Our drone needs a lid over its electronics, 300 a year. Datum: the deck's underside at its middle, y toward the tail.

- Deck: 3 thick. A quarter of its outline runs (0, 119), (41.8, 119), (63, 82.5), (63, 62), (54.5, 56), (54.5, 0).
- Autopilot: 44 x 94 up to z 21, with a 38 mm square block up to z 36, centred at y 10.
- Fixing: M2.5 threads in posts with faces at x ±54.5, y ±36, z 7.5.
- Mast: 6.6 across, at (-20, 115), already carrying a 65 mm puck whose underside is at z 102.
- The puck's 3 mm cable enters at x 0, z 23, from the tail, already plugged in. Its split grommet fits a 9 mm hole.
- Propellers: stay 231 mm from the axes at (±247, -237).

It lives in sun and rain and comes off for service.

A large, thin shell at 300 a year suits vacuum forming, with one simple tool. ASA stands the sun. The wall is 1.4 mm.

The rim's outer face follows the deck 2 mm outside it, 242 x 130 mm. Within the wall that leaves a gap of 0.6 mm at the rim and 0.4 mm at the deck's upper edge, so the shell slips over the deck's edge and sheds rain past it. Its front corners stay about 235 mm from the rotor axes. The skirt rises 17 mm with 3° of draft, then facets lead to a top at 39 mm, which clears the autopilot by 1.6 mm.

Mast and cable are in place before the lid goes on. An 8 mm notch, open to the tail, lets it slide round the mast under the puck. The cable enters through a small hood whose end leans like the skirt, so it releases from the tool. Its 9 mm hole has a 4 mm slot down to the rim: the lid comes down over the cable, then the grommet goes in.

Four side holes of 3.4 mm give the M2.5 screws play for a formed part.

The part in CadQuery (millimetres):

```python
"""Canopy. Its origin is the deck's underside at its middle; MAST_AT and CANOPY_SCREWS_Y count y from a point 10 mm nearer the tail, which CANOPY_Y allows for."""

import math
import cadquery as cq

CLEAR = {2: 2.4, 2.5: 2.9, 3: 3.4}  # clearance holes
CANOPY_Y, CANOPY_H, SKIRT_H, CANOPY_WALL, CANOPY_DRAFT, CANOPY_EDGE = -10, 39, 17, 1.4, 3, 2.2
CANOPY_RIM = ((43, 121), (65, 83), (65, 61), (56.5, 55))
CANOPY_SLOPES = (19.5, 19.5, 19, 9.5, 13.8)  # run of the end, corner, ear, step and waist facets
CANOPY_SCREWS_Y, CANOPY_SCREW_Z = (-46, 26), 7.5
HOOD_W, HOOD_H, HOOD_END, HOOD_HOLE_Z, MAST_NOTCH = 25, 14.5, 119.3, 23, 8
HOOD_HOLE = 9
HOOD_SLOT = 4
MAST_AT = (-20, 105)
HOOD = cq.Plane(cq.Location((0, HOOD_END, HOOD_HOLE_Z), (CANOPY_DRAFT - 90, 0, 0)))  # the end of the hood, in the canopy


def whole(quarter):
    """A doubly symmetric outline, anticlockwise, from its quarter."""
    half = [(x, -y) for x, y in quarter] + list(quarter[::-1])
    return half + [(-x, -y) for x, y in half]


def inset(points, by):
    """The polygon with each side moved inward; side k ends at point k."""
    count = len(points)
    by = by if isinstance(by, (list, tuple)) else [by] * count
    hand = math.copysign(1, sum(points[k - 1][0] * p[1] - p[0] * points[k - 1][1] for k, p in enumerate(points)))
    sides = []
    for k, (x, y) in enumerate(points):
        dx, dy = x - points[k - 1][0], y - points[k - 1][1]
        a, b = -hand * dy / math.hypot(dx, dy), hand * dx / math.hypot(dx, dy)
        sides.append((a, b, a * x + b * y + by[k]))
    return [((c * e - b * f) / (a * e - b * d), (a * f - c * d) / (a * e - b * d)) for (a, b, c), (d, e, f) in zip(sides, sides[1:] + sides[:1])]


def canopy_levels(wall):
    """Outline and height at the rim, the shoulder and the top; with a wall, of the room inside."""
    end, corner, ear, step, waist = CANOPY_SLOPES
    runs = [end, corner, ear, step, waist, step, ear, corner] * 2
    lean, rise = SKIRT_H * math.tan(math.radians(CANOPY_DRAFT)), CANOPY_H - SKIRT_H
    knee = wall * math.tan(math.atan(end / rise) / 2)
    top = [lean + run * (1 - (wall - knee) / rise) + wall for run in runs]
    return [(inset(whole(CANOPY_RIM), by), z) for by, z in ((wall, 0), (lean + wall, SKIRT_H - knee), (top, CANOPY_H - wall))]


def canopy_hood(wall):
    """The bulge from whose end the GPS lead leaves."""
    beyond = cq.Workplane(HOOD).workplane(offset=-wall).rect(4 * HOOD_W, 4 * HOOD_W).extrude(HOOD_W)
    return (
        cq.Workplane("XZ", origin=(0, HOOD_END + 2, SKIRT_H))
        .ellipse(HOOD_W / 2 - wall, HOOD_H - wall)
        .extrude(CANOPY_SLOPES[0] + 2 + wall)
        .cut(beyond)
        .faces(">Y")
        .edges()
        .fillet(CANOPY_EDGE - wall)
    )


def canopy_body(wall=0):
    """The faceted shape with its cable hood: the outside, or with a wall the room under it."""
    wires = [cq.Wire.makePolygon([cq.Vector(x, y, z) for x, y in points], close=True) for points, z in canopy_levels(wall)]
    return (
        cq.Workplane(obj=cq.Solid.makeLoft(wires, True))
        .edges("not <Z")
        .fillet(CANOPY_EDGE - wall)
        .union(canopy_hood(wall))
    )


mast_notch = (
    cq.Workplane("XY", origin=(MAST_AT[0], MAST_AT[1] - CANOPY_Y + MAST_NOTCH, 0))
    .slot2D(3 * MAST_NOTCH, MAST_NOTCH, 90)
    .extrude(CANOPY_H)
)
hood_hole = cq.Workplane(HOOD).circle(HOOD_HOLE / 2).extrude(-2 * CANOPY_WALL)
hood_slot = (
    cq.Workplane("XZ", origin=(0, HOOD_END, 0))
    .slot2D(2 * HOOD_HOLE_Z, HOOD_SLOT, 90)
    .extrude(2 * CANOPY_WALL, both=True)
)
screw_holes = (
    cq.Workplane("YZ")
    .pushPoints([(y - CANOPY_Y, CANOPY_SCREW_Z) for y in CANOPY_SCREWS_Y])
    .circle(CLEAR[3] / 2)
    .extrude(CANOPY_RIM[1][0], both=True)
)

result = (
    canopy_body()
    .cut(canopy_body(CANOPY_WALL))
    .cut(mast_notch)
    .cut(hood_hole)
    .cut(hood_slot)
    .cut(screw_holes)
)
```
